Eight pneumatic units, about 1.4 kg in all, must be screwed down from the front inside a sheet-steel box, 137 x 283 inside with 1.5 mm bend radii; 60 boxes a year. From the centre of the back, M6 mounting screws pass at (±55, ±122), and M4 screws that reach 5 mm past each unit arrive at (14, 89), (42, 89), (-50, -46), (-22, -46), (16.5, 38), (56.5, 70), (-56, 98), (-12, 98), and at x ±13 and ±39 with y -66 and -106. Nobody can reach behind the box to hold a nut.

With no access from behind, the units need threads in something thicker than the box: 1.5 mm sheet would hold only two turns of M4. A 6 mm plate of 6061-T6 takes the screws' full 5 mm, about seven turns, and their ends stay 1 mm short of the box's back. Aluminium keeps it near 0.6 kg.

It is laser cut, and the sixteen M4 holes are tapped right through, which is quicker than blind tapping. All units then go on from the front with one key.

The outline is 133 x 279 with 4 mm corners. That is smaller than the box's inside, so the plate lies flat on the back and doesn't ride up on the bend radii. Four 6.6 mm holes let the mounting screws pass.

The model, in CadQuery:

```python
"""Valve plate."""

import cadquery as cq

SIDES = (-1, 1)
CLEARANCE = {4: 4.5, 5: 5.5, 6: 6.6, 8: 9, 10: 11, 12: 13.5}


def four(x, y):
    return [(i * x, j * y) for i in SIDES for j in SIDES]


SHEET_T = 1.5
BOX_W = 140
BOX_H = 286
BOX_SCREWS = four(55, 122)
VALVE_PLATE_T = 6
REGULATOR_SCREWS = [(-14, -13), (14, -13)]
REGULATORS_AT = [(28, 102), (-36, -33)]  # limit valve, pilot regulator
BOOSTER_AT = (38.5, 54)
BOOSTER_SCREWS = [(-22, -16), (18, 16)]
MANIFOLD_AT = (-34, 98)
MANIFOLD_SCREWS = [(-22, 0), (22, 0)]
VALVE_SCREWS = [(0, -20), (0, 20)]
VALVES_AT = [(x, -86) for x in (39, 13, -13, -39)]  # selector, load sensor, brake valve, supply sensor


def spread(centres, spots):
    return [(x + u, y + v) for x, y in centres for u, v in spots]


VALVE_SPOTS = {"regulator": spread(REGULATORS_AT, REGULATOR_SCREWS), "booster": spread([BOOSTER_AT], BOOSTER_SCREWS),
               "manifold": spread([MANIFOLD_AT], MANIFOLD_SCREWS), "valve": spread(VALVES_AT, VALVE_SCREWS)}
VALVE_PLATE_TAP = 4  # M4 threads right through, at their full diameter

result = (
    cq.Workplane("XY")
    .box(BOX_W - 4 * SHEET_T - 1, BOX_H - 4 * SHEET_T - 1, VALVE_PLATE_T, centered=(True, True, False))
    .edges("|Z")
    .fillet(4)
    .faces(">Z")
    .workplane(origin=(0, 0, VALVE_PLATE_T))
    .pushPoints(BOX_SCREWS)
    .hole(CLEARANCE[6])
    .pushPoints([spot for spots in VALVE_SPOTS.values() for spot in spots])
    .hole(VALVE_PLATE_TAP)
)
```
